We need one corner post that serves all four corners of a machine guard, 120 a year.

It stands on the table and ends level with the guard's top, 770 higher. Rails of 45 x 45 profile meet it on two neighbouring faces, centred 22.5 from the bottom and 22.5 from the top. Each rail end has an M8 thread in its centre and takes a button-head screw, 14 across the head, turned with a 5 mm key. The fitters must be able to tighten these with the rails in place.

Hinges, screens and a light curtain fix to the post with M5 nuts made for 10 mm slots, at heights that vary from order to order.

The worst load is a 1.6 kg door whose weight hangs 0.2 m out. The roof and top rails add about 30 N. Air inside carries flux vapour.

Fittings at changing heights mean slots on every face, so the post is the same 45 x 45 profile as the rails, in anodised 6063, sawn to 770. The door's moment is 1.6 x 9.81 x 0.2 = 3.14 N m, which such a section hardly feels.

The slots also make the corner joint. A button screw sits loosely in the rail's end, its head slides along inside the post's slot, and tightening it pulls the rail against the post's face. No bracket is needed.

The key still has to reach that head from the far side. At 22.5 mm from each end, two 7 mm holes run right through the post, one for each rail direction. They cross in the middle.

Both ends are drilled alike, so one piece does for all four corners. A corner with fewer rails simply has a hole left over.

The model, in CadQuery:

```python
"""Guard post, upright along z; z = 0 is halfway up, 385 above its bottom."""

import cadquery as cq

TABLE_Z = 700
TOP_Z = 1470
BAR, SLOT, LIP, CORE = 45, 10, 3, 8
GUARD_H = TOP_Z - TABLE_Z


def span(size, middle=0):
    return middle - size / 2, middle + size / 2


def slotted(length):
    """The guard profile, with a core for M8."""
    half = [(SLOT / 2, BAR / 2), (SLOT / 2, BAR / 2 - LIP), (12, BAR / 2 - LIP), (12, 13.8), (6.2, CORE)]
    slot = (
        cq.Workplane("XY")
        .polyline(half[::-1] + [(-x, y) for x, y in half])
        .close()
        .extrude(length / 2, both=True)
    )
    pocket = (
        cq.Workplane("XY")
        .box(6.5, 6.5, length)
        .edges("|Z")
        .fillet(1)
        .translate((34.5 / 2, 34.5 / 2, 0))
    )
    bar = (
        cq.Workplane("XY")
        .box(BAR, BAR, length)
        .edges("|Z")
        .fillet(2)
        .faces(">Z")
        .workplane()
        .hole(2 * 3.4)
    )
    for i in range(4):
        for tool in (slot, pocket):
            bar = bar.cut(tool.rotate((0, 0, 0), (0, 0, 1), 90 * i))
    return bar


result = slotted(GUARD_H)
for plane in ("YZ", "XZ"):
    holes = (
        cq.Workplane(plane)
        .pushPoints([(0, z) for z in span(GUARD_H - BAR)])
        .circle(7 / 2)
        .extrude(BAR / 2, both=True)
    )
    result = result.cut(holes)  # for the key
```
